- Carries the tool drive inside a robot's wrist; 200 a year.
- Datum: tool axis; reducer's top face at z = 0, up positive.
- Housing: recess 288 × 238 mm, corners 22, bearing down on the plate at z = 50; M10 threads at 256 × 204.
- Reducer below: 216 mm across; M10 threads on a 180 mm circle at ±54, 72, 90, 156 and 172°.
- Its gear: 113 mm across, z = 4 to 20, in oil; two M10 × 1 oil plugs from above.
- Motor above: flange at z = 50, centred at x = 78; pilot 110 × 4 with a 3 mm O-ring under it, four M8 on 130, pinion 50 mm across.
- Rotary union: 30 mm body on the axis; two M5 on 46 mm.
- A sensor with its lock nut, 42 mm wide, dips 11 mm below z = 50 at the back edge; what lies below z = 50 reaches 31 mm in.
- Load: 180 kg hanging, 1.1 kN m tipping, 1.1 kN m torque. Weight here costs payload.

Housing and motor both seat at z = 50, so one faced plane serves both. The plate fills the recess with 0.2 mm to spare, and reaches 10 mm below z = 0 to centre the reducer.

Gear distance and pilots must agree, so all of it is milled from one 6061 block, 60 mm thick, from two sides. A 120 mm chamber, 26 mm high, holds gear and oil. The 55 mm pinion bore opens into it.

A solid plate would be needlessly heavy at the arm's end. Three pairs of pockets, 42 mm deep, take out the metal between the screws and leave an 8 mm floor above the reducer. The four corners stay full height, since the M10 screws there carry the whole tool. A shallow pocket at the back clears the sensor.

CAD program (CadQuery, mm):

```python
"""Wrist plate."""

from math import cos, radians, sin
import cadquery as cq

LEAD_IN = 0.8
SEAT_PLAY = 0.15
PITCH = {5: 0.8, 8: 1.25}
CLEAR = {10: 11}
SINK = {10: 18}
MOTOR_PILOT = 4
RING_GLAND = 2.4

# tool axis
MOTOR_PILOT_D, MOTOR_CIRCLE, MOTOR_SCREW = 110, 130, 8  # IEC flange FF130
MODULE, PINION, GEAR, GEAR_WIDE = 1.5, 31, 73, 16
DECK = 50
CARRIER, CARRIER_CIRCLE, CARRIER_SCREW = 216, 180, 10
TUBE = 30

CARRIER_PILOT = 10
GEAR_LIFT = 4
DECK_LAND = 39
CARRIER_ANGLES = [way * angle for angle in (54, 72, 90, 156, 172) for way in (1, -1)]  # uneven, so the carrier goes on one way only
WRIST_PLATE = (288, 238)
WRIST_PLATE_CORNER = 22
WRIST_SCREW_PITCH = (256, 204)
WRIST_POCKETS, WRIST_POCKET_DEEP = [(-120, 56, 36, 54), (-55, 86, 80, 54), (90, 88, 48, 50)], 42  # x, y, long and wide of each pair in the plate
POCKET_CORNER = 12

centres = MODULE * (PINION + GEAR) / 2
# Diameter and height of the room for the centre gear.
room, room_high = round(MODULE * (GEAR + 2)) + 8, GEAR_LIFT + GEAR_WIDE + 6
pinion_bore = round(MODULE * (PINION + 2)) + 5


def polar(radius, angle):
    return radius * cos(radians(angle)), radius * sin(radians(angle))


def top(body, x=0):
    return body.faces(">Z").workplane(origin=(x, 0, 0))


def tapped(spots, d, core, deep):
    return spots.cboreHole(core, d, deep, deep + 3 * PITCH[d])


def pocket(spots, long, wide, floor, high):
    """An oblong pocket, cleared to its floor."""
    return (
        cq.Workplane("XY", origin=(0, 0, floor))
        .pushPoints(spots)
        .rect(long, wide)
        .extrude(high)
        .edges("|Z")
        .fillet(POCKET_CORNER)
    )


plate = (
    cq.Workplane("XY", origin=(0, 0, -CARRIER_PILOT))
    .rect(WRIST_PLATE[0] - 0.2, WRIST_PLATE[1] - 0.2)
    .extrude(CARRIER_PILOT + DECK)
    .edges("|Z")
    .fillet(WRIST_PLATE_CORNER)
)

# carrier pilot and gear chamber
plate = (
    plate.faces("<Z").workplane(origin=(0, 0, 0))
    .hole(CARRIER + SEAT_PLAY, CARRIER_PILOT)
    .faces("<Z").edges(cq.selectors.RadiusNthSelector(-1)).chamfer(LEAD_IN)
)
plate = plate.cut(cq.Workplane("XY").circle(room / 2).extrude(room_high))

# motor pilot
plate = (
    top(plate, centres)
    .hole(MOTOR_PILOT_D + SEAT_PLAY, MOTOR_PILOT + RING_GLAND)
    .faces(">Z").edges(cq.selectors.RadiusNthSelector(-1)).chamfer(LEAD_IN)
)

# tube seat
plate = (
    top(plate)
    .hole(TUBE)
    .faces(">Z").edges(cq.selectors.RadiusNthSelector(0)).chamfer(LEAD_IN)
)

# pinion bore
plate = top(plate, centres).hole(pinion_bore)

# carrier screws
plate = (
    top(plate)
    .pushPoints([polar(CARRIER_CIRCLE / 2, angle) for angle in CARRIER_ANGLES])
    .cboreHole(CLEAR[CARRIER_SCREW], SINK[CARRIER_SCREW], DECK - DECK_LAND)
)

# motor screws
plate = tapped(top(plate, centres).polarArray(MOTOR_CIRCLE / 2, 45, 360, 4), MOTOR_SCREW, 6.8, 2 * MOTOR_SCREW)

# oil plugs, down into the gear's chamber
plate = top(plate).pushPoints([polar(room / 2 - 12, angle) for angle in (150, 210)]).hole(10)

# union screws
plate = tapped(top(plate).pushPoints([(0, 23), (0, -23)]), 5, 4.2, 13)

# corner screws
plate = (
    plate.faces("<Z").workplane(origin=(0, 0, 0))
    .rarray(*WRIST_SCREW_PITCH, 2, 2)
    .cboreHole(CLEAR[10], SINK[10], 20)
)

# switch pocket
plate = plate.cut(pocket([(-WRIST_PLATE[0] / 2 + 14, 0)], 56, 46, DECK - 13, 14))

# lightening pockets
for x, y, long, wide in WRIST_POCKETS:
    plate = plate.cut(pocket([(x, y), (x, -y)], long, wide, DECK - WRIST_POCKET_DEEP, WRIST_POCKET_DEEP + 1))

result = plate
```
